A heat shield hangs round a growing silicon crystal with its lower end 25 mm over a melt at 1,420 C, and this is its outer shell, which also carries 27 kg of insulation and inner shell. Heights are from the lower end: it hangs in a cover with a seat at 576 mm, 801 mm across round a 690 mm bore; the inner shell is a funnel that widens from 460 mm to 630 mm at 600 mm, has a flange of 800 mm resting at 588 mm, and ends 9 mm up in a plain 480 mm bore. Outside, it works in a crucible of 734 mm bore and slides through a ring of 680 mm bore that reaches up to 510 mm; it must shed nothing into the melt and be hoisted out from above.

The more insulation fits between the shells, the cooler the crystal, so the outer shell does not run parallel to the funnel. From a 522 mm lower end it spreads at 45 degrees to an upright barrel of 650 mm, which leaves up to about 67 mm for felt. The barrel clears the ring by 15 mm and the crucible by 42 mm. Above 452 mm it flares with the funnel, and still passes the ring's top edge with 6.7 mm.

The lower end turns inward and stands up as a lip, 25 mm high and 478 mm outside. The inner shell's 480 mm bore drops over it and overlaps by 16 mm, which shuts the felt in.

A 12 mm flange, 800 mm across, hangs in the cover's seat; its 6 mm chamfer guides it in. Three M12 threads in the flange take eye bolts. They run right through it onto the cover's seat, which a standard shank of 20.5 mm would strike with its collar still 8.5 mm up. Lifting bolts must not be cut, so a 10 mm steel ring goes under each collar and keeps the shank 1.5 mm off the seat. The threads are plugged during coating, since 0.1 mm on their flanks would narrow them by 0.4 mm and keep the bolts out. Left bare, they lie shut in between the cover and the inner shell's flange.

The shell is graphite, turned from a hollow billet with 8 mm walls, then coated with 0.1 mm of silicon carbide so that it does not shed.

The part in FreeCAD (millimetres):

```python
"""Shield cone."""

import FreeCAD as App
import Part
from FreeCAD import Vector

FLANGE_D, MOUTH_D, LIP_D = 800, 630, 460
LOOSE = 2  # on the diameter, round felt and at the hot rims
LEAD = 6  # chamfer that guides a hoisted piece into its seat
EYES = 3
EYE_D = 12
CONE_EYE_R = 370
CONE_L, CONE_WALL, BARREL_D = 600, 31, 650  # two graphite shells with felt between them
SHELL, FLANGE_H = 8, 12  # of each shell
LAP_D, LAP_H = 480, 25  # the outer shell's lip stands up inside the inner one's end and shuts the felt in
SLOPE = (MOUTH_D - LIP_D) / 2 / CONE_L
NECK_H = CONE_L - 2 * FLANGE_H
MOUTH_H = CONE_L - FLANGE_H


def funnel(offset, *heights):
    """Line (r, z) that runs outside the cone's bore by the offset."""
    return [(LIP_D / 2 + offset + SLOPE * z, z) for z in heights]


def barrel(inset, floor, top):
    """Line (r, z) that runs inside the cone's outer face by the inset: 45 degree heel, upright wall, flare."""
    lip = LIP_D / 2 + CONE_WALL
    heel, wall = lip - 1.5 * inset, BARREL_D / 2 - inset
    return [(heel + floor, floor), (wall, wall - heel), *funnel(CONE_WALL - inset, (BARREL_D / 2 - lip) / SLOPE, top)]


def flange(height):
    return [(FLANGE_D / 2 - LEAD, height), (FLANGE_D / 2, height + LEAD), (FLANGE_D / 2, height + FLANGE_H)]


CONE_OUTSIDE = barrel(0, 0, NECK_H) + flange(NECK_H)
CONE_INSIDE = funnel(0, 0, LAP_H) + [((LAP_D - LOOSE) / 2, z) for z in (LAP_H, SHELL)] + barrel(SHELL, SHELL, MOUTH_H)


def hollow(outside, inside):
    """Solid of revolution between two lines of (r, z) points."""
    points = [Vector(r, 0, z) for r, z in outside + inside[::-1]]
    section = Part.Face(Part.makePolygon(points + points[:1]))
    return section.revolve(Vector(0, 0, 0), Vector(0, 0, 1), 360)


cone = hollow(CONE_OUTSIDE, CONE_INSIDE)
eye = Part.makeCylinder(EYE_D / 2, FLANGE_H, Vector(CONE_EYE_R, 0, NECK_H))
cone = cone.cut([eye.rotated(Vector(0, 0, 0), Vector(0, 0, 1), i * 360 / EYES) for i in range(EYES)])

result = cone
Part.show(result)
```
